Inside each reactor coil are two vertical air passages between turns, 57 mm wide, 20 mm deep and 150 mm high. Something has to hold each one open while the outer turns of copper foil are drawn tight over it, and for the life of the coil afterwards.

Use two supports per passage, centred 15 mm either side of its middle. They touch foil in front and behind, 20 mm apart, and are held only by the winding and its resin. Natural draught does the cooling, so please leave at least three quarters of the passage free. The foil runs at about 125 °C and is live, so the support must neither conduct nor cut the paper on it. A reactor has three coils, which makes 12,000 supports a year.

Two solid sticks of 10 x 20 mm would fill 400 mm² of a passage of nearly 1,100 mm². An I section does the same job with 115 mm² each, so a pair blocks only about a fifth.

The flanges are 10 mm wide, to spread the foil's pressure and keep the stick from tipping over. They are 3 mm thick at the edge and grow to 5 mm at the web, where they bend most. The web is 3 mm thick, with only 10 mm of free height, so it won't buckle under the winding.

The four flange corners that touch the paper are rounded to 1 mm along the stick's whole length. Left square, they could cut it: the outer turns are drawn tight round the outermost ones, 20 mm from the passage's middle, just where the foil starts its bend. The rounding leaves 8 mm of each flange flat against the foil, and the pultrusion die forms it.

Pultruded glass suits a constant section. Its fibres run along the stick, and class H resin covers the 125 °C. The only operation is a straight saw cut at 150 mm, the full height of the passage, so the foil is held up to both edges.

The part in build123d (millimetres):

```python
"""Duct stick. An I section that holds the duct open."""

from build123d import *

STACK = 70
PULL_T = 2
FRAME_Y = STACK / 2 + PULL_T
WRAP_T = 0.5
WRAP_Y = FRAME_Y + WRAP_T
FORMER_T = 1.5
COIL_D = 173
TURNS, FOILS, FOIL_W, FOIL_T, PAPER_T = 8, 2, 140, 0.9, 0.2
BUILD = TURNS * (FOILS * FOIL_T + PAPER_T)
MARGIN = 5  # aramid edge strips, as thick as the foils and wound in beside them, make both ends solid
WINDING_H = FOIL_W + 2 * MARGIN
BAND_T = 1.5  # outer wrap of glass banding tape
BAR_T = 5
START_Y = WRAP_Y + FORMER_T
FINISH_Y = COIL_D / 2 - BAND_T - BAR_T  # banded onto the last turn
DUCT_D = FINISH_Y - START_Y - BAR_T - BUILD
STICK_W = 10
STICK_WEB = 3
STICK_R = 1  # on the four corners that touch the paper, so that they don't cut it


def stick_outline():
    flange, web, depth = STICK_W / 2, STICK_WEB / 2, DUCT_D / 2
    quarter = [(flange, depth), (flange, depth - STICK_WEB), (web, depth - flange)]
    half = quarter + [(x, -y) for x, y in reversed(quarter)]
    return half + [(-x, -y) for x, y in half]


with BuildPart() as part:
    with BuildSketch() as section:
        Polygon(*stick_outline())
        corners = section.vertices().group_by(Axis.Y)
        fillet(corners[0] + corners[-1], STICK_R)
    extrude(amount=WINDING_H)

result = part.part
```
